- A wiping blade for a sweeping roller that flicks grit from hard floors into an air stream.
- It sits in a straight slot 3.1 mm wide and 210 mm long, with its floor 7 mm from the roller's axis. The roller's body ends at 12 mm.
- The floor lies 24 mm from the axis, and the fixed housing 28 mm.
- The roller turns at 1,000 rpm while the machine travels at up to 0.6 m/s. Two blades alternate with two bristle rows.
- It must touch the floor at every turn, without scratching tile or vinyl.
- Two per machine, 3,000 a year.

To touch at every turn the blade must reach past the floor and bend, so it is natural rubber. The section is constant, so it is cut to 210 mm from an extruded profile.

The tip stands 25.5 mm from the axis, 1.5 mm past the floor and 2.5 mm short of the housing. It therefore wipes over 2 × √(25.5² − 24²) = 17 mm of floor. With two blades at 1,000 rpm one arrives every 30 ms, in which the machine moves up to 18 mm. The bristle rows between them cover what is left.

The root is 3 mm thick, a glue fit in the 3.1 mm slot, with its inner corners rounded to 0.5 mm. It keeps that thickness to 14 mm from the axis, 2 mm outside the roller's body, so that it bends less sharply at the slot's edge. From there it tapers to 1.2 mm, which spreads the bending over the whole free length; it is sharpest about 4 mm from the tip.

The model, in FreeCAD:

```python
"""Brush blade."""

import FreeCAD as App
import Part
from FreeCAD import Vector

BRUSH_Z = 24
BRUSH_L = 210
BLADE_R = BRUSH_Z + 1.5

STRIP_W, STRIP_ROOT = 3, 7


def blade_section():
    points = [(STRIP_ROOT, -STRIP_W / 2), (14, -STRIP_W / 2), (BLADE_R, -0.6), (BLADE_R, 0.6), (14, STRIP_W / 2), (STRIP_ROOT, STRIP_W / 2)]
    corners = [Vector(u, v, -BRUSH_L / 2) for u, v in points]
    return Part.Face(Part.makePolygon(corners + corners[:1]))


blade = blade_section().extrude(Vector(0, 0, BRUSH_L))
root_edges = [
    e for e in blade.Edges
    if abs(e.CenterOfMass.x - STRIP_ROOT) < 1e-4 and abs(e.CenterOfMass.z) < 1e-4
]
blade = blade.makeFillet(0.5, root_edges)

result = blade
Part.show(result)
```
